This part closes one half of a robot's pedestal, keeping dust and hands away from motor and cables. 80 a year.

- The pedestal is a 630 mm square with its corners cut by 100 mm. Heights are from the floor: the foot plate's top is at 25 mm, the top ring's underside at 735 mm.
- Corner posts and lugs lie 1.5 mm inside that outline. The cover must not stand proud of it.
- A second cover closes the other half. They meet at the middles of two opposite cut corners.
- An M20 anchor bolt stands in front of the middle of each cut corner, 467 mm from the pedestal's axis. Its head is 30 mm wide and reaches up to 48 mm; the washer under it is 37 mm wide and reaches up to 28 mm. The bolts stay tight when a cover comes off.
- M5 threads: on those two corners, 25 mm from the middle, at 45, 372 and 715 mm; in the middle of both flat sides, at 715 mm.
- It must come off without moving the other cover, and must not cut hands.
- Dry hall, cardboard dust.

With 80 a year, a laser-cut blank folded on the brake needs no tool of its own. I use 1.5 mm DC01 sheet, which just fills the depth between posts and outline.

Four folds of 45° with a 3 mm inner radius wrap the sheet round half the pedestal. Because the seams are at the middles of opposite corners, both end strips are parallel, and the cover pulls straight out diagonally, but not all the way: after 73 mm its lower edge meets the washer of the anchor bolt in front of it. Its ends are clear of the top ring after 72 mm. There its top is tipped outward, and it is lifted 25 mm, over the bolt's head. The cover is 708 mm high, leaving 1 mm above and below, and each end stops 0.5 mm short of the seam's middle.

The eight holes are 6.5 mm for M5 screws, so folding errors don't stop a screw from entering. The outline's edges are broken by 0.3 mm, brushed by hand while the sheet is flat.

The part in CadQuery (millimetres):

```python
"""Front cover."""

import math
import cadquery as cq


def polar(r, angle, about=(0, 0)):
    return about[0] + r * math.cos(math.radians(angle)), about[1] + r * math.sin(math.radians(angle))


CLEAR = {3: 3.4, 4: 4.5, 5: 5.5, 6: 6.6, 8: 9, 10: 11, 12: 13.5, 20: 22}
SHEET_BREAK = 0.3
FOOT_T = 25
PEDESTAL, PEDESTAL_CUT, PEDESTAL_TOP = 630, 100, 775
TOP_T, TOP_FRAME_T = 25, 15
TOP_UNDER = PEDESTAL_TOP - TOP_T
POST_L = TOP_UNDER - TOP_FRAME_T - FOOT_T
COVER_T, COVER_R, COVER_GAP = 1.5, 3, 1
CORNER_REACH = (PEDESTAL - PEDESTAL_CUT) / math.sqrt(2)  # from the axis to a cut corner
COVER_SCREW, COVER_SCREW_Z, SEAM_SCREW = 5, (45, 372, 715), 25


def on_corner(angle, along):
    """A point of a cut corner's outer face."""
    return polar(along, angle + 90, polar(CORNER_REACH, angle))


FLAT_HALF = PEDESTAL / 2 - PEDESTAL_CUT
COVER_PATH = [on_corner(-45, COVER_GAP / 2), (PEDESTAL / 2, -FLAT_HALF), (PEDESTAL / 2, FLAT_HALF),
              (FLAT_HALF, PEDESTAL / 2), (-FLAT_HALF, PEDESTAL / 2), on_corner(135, -COVER_GAP / 2)]
COVER_H = POST_L - 2 * COVER_GAP
COVER_SCREWS = ([(on_corner(a, s), a, z) for a, s in ((-45, SEAM_SCREW), (135, -SEAM_SCREW)) for z in COVER_SCREW_Z]
                + [(polar(PEDESTAL / 2, a), a, COVER_SCREW_Z[2]) for a in (0, 90)])
CUT_FACES = "|Z or <(1,1,0)"  # top, bottom and the seams

cover = (
    cq.Workplane("XY", origin=(0, 0, FOOT_T + COVER_GAP))
    .polyline(COVER_PATH).close()
    .extrude(COVER_H)
    .edges("|Z").edges("not <(1,1,0)").fillet(COVER_R + COVER_T)
    .faces(CUT_FACES).shell(-COVER_T)
)

# The edges that run along both sides of the bent sheet's cut faces
cover = (
    cover.faces(CUT_FACES).edges()
    .filter(lambda e: e.Length() > COVER_T + 0.001)
    .chamfer(SHEET_BREAK)
)

for p, a, z in COVER_SCREWS:
    mouth = cq.Plane(origin=(*p, z), normal=(*polar(-1, a), 0))
    cover = cover.cut(cq.Workplane(mouth).circle((CLEAR[COVER_SCREW] + 1) / 2).extrude(COVER_T))

result = cover
```
